Upright fin of a very light flying toy; it also carries the steering coil. Datum A: on the tailplane's underside plane, 1 mm ahead of its front edge, on the middle line; x aft, y up.

- Tailplane: 0.8 mm thick, rising 14° aft. Measured along it from A, it has 2 mm wide slots from 5 to 11 mm and from 36 to 50 mm. A tenon fills the first slot and stands 2 mm above the underside.
- The wings' rear edges beat just ahead of A.
- Rudder hinge line: upright, at x = 59.5 mm, with 30° of throw each way.
- Coil: a ring 6.5 mm in diameter and 4 mm long, centred on the hinge line at y = 18.4 mm. Two cheeks, 2 mm apart, reach 3 mm forward from it to grip the fin.
- Two hinge tapes, 2.5 mm wide, at y = 23.3 and 25.9 mm, need 3.5 mm of surface each.

Side loads are a few millinewtons. Make 200,000 a year, as light as possible.

With side loads of millinewtons, mass decides, so this is foam sheet. The coil's cheeks set it at 2 mm. A steel-rule die cuts the full outline in one stroke, so every joint is drawn into that outline.

The foot follows the tailplane's slope. At the front a notch sits over the tenon. Further back a tab drops through the second slot to the tailplane's underside. The tab, 14 mm long, keeps the fin in line. The tenon is no thicker than the fin, so the notch has no cheeks to hold it sideways: it sets the fin fore and aft, and glue at these two points, 25 mm apart, and along the foot holds the fin upright.

The rear edge has a step. Up to the coil's top it stands 2 mm ahead of the hinge line, where the ring's front face seats. Above that it comes to 1.2 mm from the line and runs up to y = 28.8 mm, which gives both tapes their surface. The top edge sweeps down forward to a low front behind the wings, where height would only add mass.

CAD program (OpenSCAD, mm):

```openscad
// Fin. X aft, Y up; the brief's datum A lies at (87.5, -1.8). In the constants' names, Y stands for aft and Z for up. Its notch sits on the tenon, its tab goes through the tailplane, and the step in its rear edge seats the coil.

$fn = 96;

TAIL_Y = 87.5;
TAIL_Z = -1.8;
TAIL_ANGLE = 14;
TAIL_T = 0.8;  // one sheet of extruded polystyrene foam
TENON = [5, 11];  // up through the tailplane into the fin; its height counts from the tailplane's underside
TENON_H = 2;
FIN_T = 2;
FIN_TAB = [36, 50];
FIN_TOP = [[89, 4.1], [105, 9.6], [125, 18]];
HINGE_Y = 147;
FIN_HEIGHT = 27;
FIN_GAP = 1.2;
COIL_Z = 16.6;
COIL_D = 6.5;
COIL_L = 4;

rear = HINGE_Y - FIN_GAP;
seat = HINGE_Y - COIL_L / 2;
coil_top = COIL_Z + COIL_D / 2;

// The fin's [x, y] for a point along the tailplane and off its underside.
function on_tail(along, off) = [
    TAIL_Y + along * cos(TAIL_ANGLE) - off * sin(TAIL_ANGLE),
    TAIL_Z + along * sin(TAIL_ANGLE) + off * cos(TAIL_ANGLE)
];

function foot(y) = on_tail((y - on_tail(0, TAIL_T)[0]) / cos(TAIL_ANGLE), TAIL_T);

function step(span, off) = [
    on_tail(span[0], TAIL_T),
    on_tail(span[0], off),
    on_tail(span[1], off),
    on_tail(span[1], TAIL_T)
];

// Length along the chords from the first point to point i.
function chord(p, i) = i == 0 ? 0 : chord(p, i - 1) + norm(p[i] - p[i - 1]);

// The polynomial curve that passes points i to j of p at the parameters t, taken at u.
function curve(p, t, u, i, j) =
    i == j ? p[i]
    : ((t[j] - u) * curve(p, t, u, i, j - 1) + (u - t[i]) * curve(p, t, u, i + 1, j)) / (t[j] - t[i]);

top = concat(FIN_TOP, [[rear, FIN_HEIGHT]]);
knots = [for (i = [0 : 3]) chord(top, i)];

module fin_profile() {
    polygon(concat(
        [FIN_TOP[0], foot(FIN_TOP[0][0])],
        step(TENON, TENON_H),
        step(FIN_TAB, 0),
        [foot(seat), [seat, coil_top], [rear, coil_top], [rear, FIN_HEIGHT]],
        [for (i = [$fn - 1 : -1 : 1]) curve(top, knots, knots[3] * i / $fn, 0, 3)]
    ));
}

linear_extrude(height = FIN_T, center = true)
    fin_profile();
```
